This is the folding outer part of a drone's arm, between its hinge and its motor pod, 360 a year. Measured from the aircraft's centre, a 45 mm round hinge fitting is welded on at 525 mm, with a 41.6 mm spigot that reaches 15 mm into the tube, and the pod's clamp socket, 45.15 mm in bore, reaches from 892 to 948 mm, with an M3 locating screw from below at 936. The rotor lifts with up to 190 N at 1,000 mm; inside, a cable coiled to 40 mm across from 584 to 836 mm, short of the lamp's nuts, must slide freely, and a lamp housing on one side needs two M3 blind nuts (5 mm holes) at 846 and 878 mm with a 6 mm cable hole midway.

The socket asks for 45 mm outside, the coil for more than 40 inside and the hinge's spigot for more than 41.6, so the wall must stay under 1.7 mm. The bending moment is greatest at the hinge weld: 190 N × 0.475 m = 90 N m.

With a 1.5 mm wall the section modulus is 2,157 mm³ and the stress 42 MPa, well inside what welded 6061-T6 carries. The bore is 42 mm, which leaves the spigot 0.2 mm and the coil 1 mm all round, and the tube weighs about 0.23 kg.

It is stock tube, sawn square to 423 mm, so its end meets the bottom of the socket. A jig then sets the holes: three in a row on one side for nuts and lamp lead, and one of 3.2 mm underneath for the screw that stops the pod from turning. All lie near the outer end, where the moment has fallen to 29 N m or less.

CAD program (CadQuery, mm):

```python
"""Arm tube. X runs outward from its inner end, which lies 525 mm from the aircraft's centre; Z is up, and the lamp's side is -Y."""

import cadquery as cq

MOTOR_R = 1000
FOLD_R = 472
RIVET_NUTS = {3: (5, 8, 0.8, 9, 3.7, 3.7), 5: (7, 10, 1, 13, 5.5, 5.6)}  # hole, head, its height, length, thread's length, neck's bore
ARM_D = 45
ARM_WALL = 1.5
TONGUE_L = 53
SOCKET_END = -52
KEY_X, KEY_HOLE = -64, 3.2  # the screw that clocks the pod
LAMP_X = -138
LAMP_PITCH = 32
LAMP_WIRE_HOLE = 6

ARM_FROM = FOLD_R + TONGUE_L
ARM_LENGTH = MOTOR_R + SOCKET_END - ARM_FROM
ARM_SIDE_HOLES = [(MOTOR_R - ARM_FROM + LAMP_X + s * LAMP_PITCH / 2, RIVET_NUTS[3][0] if s else LAMP_WIRE_HOLE) for s in (-1, 0, 1)]
ARM_KEY_X = MOTOR_R - ARM_FROM + KEY_X

arm = cq.Workplane("YZ").circle(ARM_D / 2).circle(ARM_D / 2 - ARM_WALL).extrude(ARM_LENGTH)
for x, d in ARM_SIDE_HOLES:
    arm = arm.cut(cq.Workplane("XZ").center(x, 0).circle(d / 2).extrude(ARM_D))
arm = arm.cut(cq.Workplane("XY").center(ARM_KEY_X, 0).circle(KEY_HOLE / 2).extrude(-ARM_D))

result = arm
```
